- Seals a motor's power connection: a plastic cap on a flat aluminium housing, and the lead that enters it. Also guards the wires in the window through which they go on into the motor.
- Datum: midpoint between the cap's two screws, on the housing.
- Cap rim: 23.5 x 28 mm, 1.8 wide, from 9.5 in front to 14 behind. Spacers 4.6 mm thick, 10.3 to each side, hold it 0.8 off the housing.
- Lead: 6 mm, entering from the front, 6.2 above the housing, through an arched door 8.6 wide, open at the bottom.
- Window: 4.2 x 9 mm, corners 2, its middle 10.1 behind and 5 to the right, looking forward. The wall is 3 mm at its thinnest, at the left end, and 4.7 at the right, as the bore under it is round; its edges are raw. An insulating liner in the bore has a notch 6 mm wide for the wires, centred 5 to the right like the window; the notch starts 9.5 behind and is open to the rear. Three 1.6 mm wires pass side by side.
- Oil mist, housing near 90 °C.
- Needed: 20,000 a year.

Two leaks and one sharp edge sit within 24 mm, so one moulding deals with all of them, and nothing small can be left out at assembly. Nitrile rubber stands the oil and the heat.

The gasket follows the cap's rim, with pads round the spacers. It is 1 mm thick in a gap of 0.8, a squeeze of 20 %.

At the front stands a grommet in the door's arched shape, 2 mm long and 0.25 larger all round. As the cap comes down over it, it is pressed on to the lead. Its hole lies across the mould's opening, so a side core forms it.

At the window, a collar reaches 2.9 mm down into the wall, so it does not stand out into the motor. Its wall of 0.8 mm leaves about 2.6 x 7.4 mm for the wires, and holds them off the metal as far down as it reaches. Below it the wall and its lower edge stay bare, for 0.1 mm at the left end and 1.8 at the right, where the wall is 4.7 mm thick. At both ends and in front the bore's liner, which stands 1.5 mm in past that edge, keeps the wires off it, so the liner must not be left out. Behind, the liner's notch is open and nothing covers the edge, so a wire bent back can rub on it. The collar's foot must be changed to follow the round bore, from 2.9 mm deep at the left end to 4.6 at the right.

The part in FreeCAD (millimetres):

```python
"""Power cap seal. Gasket, lead grommet and the lining of the phase cores' window in one."""

import math

import FreeCAD as App
import Part
from FreeCAD import Vector

window_x, window_y, window_size, window_r = 89.6, 5, (4.2, 9), 2  # way for the phase cores
power_x, power_front, power_rear = 79.5, -9.5, 14
power_w = 28
power_screw_y = 10.3
pocket_w = 6.4
arch_w, power_lead_z = 8.6, 6.2
grommet_len, grommet_end = 2, power_front + 2.3
cap_wall = 1.8
gasket_t = 1
lining_t, lining_depth = 0.8, 2.9
power_sleeve_d = 4.6
lead_d = 6
power_screws = [(0, side * power_screw_y) for side in (-1, 1)]


def rounded_wire(centre, size, r, z=0):
    """A level rectangle with round corners."""
    x, y = centre
    dx, dy = size[0] / 2 - r, size[1] / 2 - r
    corners = [(x + dx, y + dy), (x - dx, y + dy), (x - dx, y - dy), (x + dx, y - dy)]
    arcs = [
        Part.makeCircle(r, Vector(cx, cy, z), Vector(0, 0, 1), 90 * i, 90 * (i + 1))
        for i, (cx, cy) in enumerate(corners)
    ]
    edges = []
    for i, arc in enumerate(arcs):
        following = arcs[(i + 1) % 4]
        edges += [arc, Part.makeLine(arc.Vertexes[-1].Point, following.Vertexes[0].Point)]
    return Part.Wire(edges)


def rounded_plate(centre, size, r):
    """A gasket-thick plate with round corners."""
    return Part.Face(rounded_wire(centre, size, r)).extrude(Vector(0, 0, gasket_t))


def tapered_plug(centre, size, r, top, depth, taper=1):
    """A plug with round corners that narrows downward."""
    inset = depth * math.tan(math.radians(taper))
    end_size = (size[0] - 2 * inset, size[1] - 2 * inset)
    wires = [rounded_wire(centre, size, r, top), rounded_wire(centre, end_size, r - inset, top - depth)]
    return Part.makeLoft(wires, True, True)


def arch(x, grow=0):
    """The lead's door in the front wall, open downward."""
    r = arch_w / 2 + grow
    start, end = Vector(x, r, power_lead_z + 0.2), Vector(x, -r, power_lead_z + 0.2)
    crown = Part.Arc(start, Vector(x, 0, power_lead_z + r), end).toShape()
    sides = Part.makePolygon([end, Vector(x, -r - 0.3, 0), Vector(x, r + 0.3, 0), start])
    return Part.Face(Part.Wire([crown] + sides.Edges))


power_sleeve_hole = power_sleeve_d + 0.1

middle, length, window = (power_front + power_rear) / 2, power_rear - power_front, (window_x - power_x, window_y)

seal = rounded_plate((middle, 0), (length, power_w), 0.6)
seal = seal.cut(rounded_plate((middle, 0), (length - 2 * cap_wall, power_w - 2 * cap_wall), 0.6))
pads = [rounded_plate(p, (pocket_w + 2, power_w - 2 * power_screw_y), 1) for p in power_screws]
pads.append(rounded_plate(window, (window_size[0] + 2, window_size[1] + 2), 1.5))
seal = seal.multiFuse(pads).removeSplitter()
for x, y in power_screws:
    seal = seal.cut(Part.makeCylinder(power_sleeve_hole / 2, gasket_t + 2, Vector(x, y, -1)))

seal = seal.fuse(tapered_plug(window, window_size, window_r, 0, lining_depth))
seal = seal.cut(
    tapered_plug(
        window,
        (window_size[0] - 2 * lining_t, window_size[1] - 2 * lining_t),
        window_r - lining_t,
        gasket_t,
        gasket_t + lining_depth,
    )
)

seal = seal.fuse(arch(grommet_end, 0.25).extrude(Vector(-grommet_len, 0, 0)))
seal = seal.cut(Part.makeCylinder(lead_d / 2, 10, Vector(power_front - 5, 0, power_lead_z), Vector(1, 0, 0)))

result = seal.removeSplitter()
Part.show(result)
```
